- Steering pivot of a robot's front wheel, which turns about it by up to 35.5°. 600 a year.
- Datum: underside of a 6 mm beam with a 12 mm hole; z up.
- Above the beam: a 2.5 mm washer and an M10 lock nut, 11.4 mm high. A deck lies at z = 30.
- Below: a thrust bearing 20 × 35 × 10 from z = 0 to −10, which must carry all the weight.
- Then the wheel carrier, with two bearings 12 × 24 × 6. The upper one begins at z = −12, the lower one ends at z = −53, and a spacer joins their inner rings. Above them the carrier's rim reaches up into the thrust bearing, to z = −7; the pin passes through its 17 mm hole.
- A cap under the lower inner ring is held by an M6 screw on the axis.
- Load: 100 N on the wheel, 300 N in bumps, 88 mm to the side.
- Dry indoor use.

A bump bends the pin with 300 N × 88 mm = 26.4 N m. In the 12 mm journal that is about 156 MPa, so I take 42CrMo4, turned from bar. Journal, collar and spigot are ground in one setting to run true.

The collar is 19.98 mm across and 5 mm high. It seats against the beam and centres the thrust bearing's upper washer. The 15 mm neck under it ends 0.2 mm above the upper bearing, so the weight stays on the thrust bearing.

The spigot is 5.5 mm long in the 6 mm beam, so the nut clamps the beam and doesn't bottom on the spigot. The M10 stud ends at z = 22, which leaves 8 mm to the deck. Two flats, 13 mm apart on the neck, let a spanner hold the pin against its lock nut. The lower end has a 14 mm deep M6 thread for the cap's screw.

CAD program (FreeCAD, mm):

```python
"""Kingpin."""

import math

import FreeCAD as App
import Part
from FreeCAD import Vector

PITCH = {3: 0.5, 4: 0.7, 5: 0.8, 6: 1, 8: 1.25, 10: 1.5}
CORE = {3: 2.5, 4: 3.3, 5: 4.2, 6: 5, 8: 6.8}
RUN_OUT = 2  # pitches of drilled hole under a blind thread
DRILL_POINT = 118
LEAD_IN = 0.5  # chamfer of bores and shaft ends
SHAFT_SLIP = 11.98
COLLAR_D = 15
KNUCKLE_DOWN = 22
KNUCKLE_UP = 21
KINGPIN_LIP = 2
THRUST_BEARING = (20, 35, 10)
KNUCKLE_H = KNUCKLE_DOWN + KNUCKLE_UP
KINGPIN_COLLAR, KINGPIN_NECK = (19.98, 5), (COLLAR_D, THRUST_BEARING[2] + KINGPIN_LIP - 0.2)
KINGPIN_SPIGOT, KINGPIN_STUD, KINGPIN_THREAD = 5.5, 22, 14
KINGPIN_FLATS, KINGPIN_FLATS_AT = 13, KINGPIN_COLLAR[1] + 0.5  # on the neck: a spanner holds the pin against its lock nut
KINGPIN_END = -THRUST_BEARING[2] - KNUCKLE_H
X, Z = Vector(1, 0, 0), Vector(0, 0, 1)


def turned(*profile):
    """A solid of revolution about z through (radius, z) corners."""
    points = [Vector(r, 0, z) for r, z in profile]
    face = Part.Face(Part.makePolygon(points + points[:1]))
    return face.revolve(Vector(0, 0, 0), Z, 360)


def tapped_hole(size, depth):
    """A blind thread from z = 0 down, with its drilled run-out and point."""
    core, drilled = CORE[size] / 2, depth + RUN_OUT * PITCH[size]
    point = core / math.tan(math.radians(DRILL_POINT / 2))
    return turned((0, 0), (0, -drilled - point), (core, -drilled), (core, -depth), (size / 2, -depth), (size / 2, 0))


def kingpin_profile():
    """From the beam's underside: journal, neck and collar below it, spigot and M10 stud above."""
    r, neck, collar = SHAFT_SLIP / 2, KINGPIN_NECK[0] / 2, KINGPIN_COLLAR[0] / 2
    journal = [(0, KINGPIN_END), (r - LEAD_IN, KINGPIN_END), (r, KINGPIN_END + LEAD_IN), (r, -KINGPIN_NECK[1]), (neck, -KINGPIN_NECK[1]), (neck, -KINGPIN_COLLAR[1])]
    stud = [(r, 0), (r, KINGPIN_SPIGOT - LEAD_IN), (r - LEAD_IN, KINGPIN_SPIGOT), (5, KINGPIN_SPIGOT), (5, KINGPIN_STUD - 1), (4, KINGPIN_STUD), (0, KINGPIN_STUD)]
    return [*journal, (collar - LEAD_IN, -KINGPIN_COLLAR[1]), (collar, LEAD_IN - KINGPIN_COLLAR[1]), (collar, 0), *stud]


pin = turned(*kingpin_profile())

hole = tapped_hole(6, KINGPIN_THREAD)
hole.Placement = App.Placement(Vector(0, 0, KINGPIN_END), App.Rotation(X, 180))
pin = pin.cut(hole)

flat = Part.makeBox(COLLAR_D, COLLAR_D, KINGPIN_NECK[1], Vector(KINGPIN_FLATS / 2, -COLLAR_D / 2, -KINGPIN_FLATS_AT - KINGPIN_NECK[1]))
for angle in (0, 180):
    pin = pin.cut(flat.rotated(Vector(0, 0, 0), Z, angle))

result = pin.removeSplitter()
Part.show(result)
```
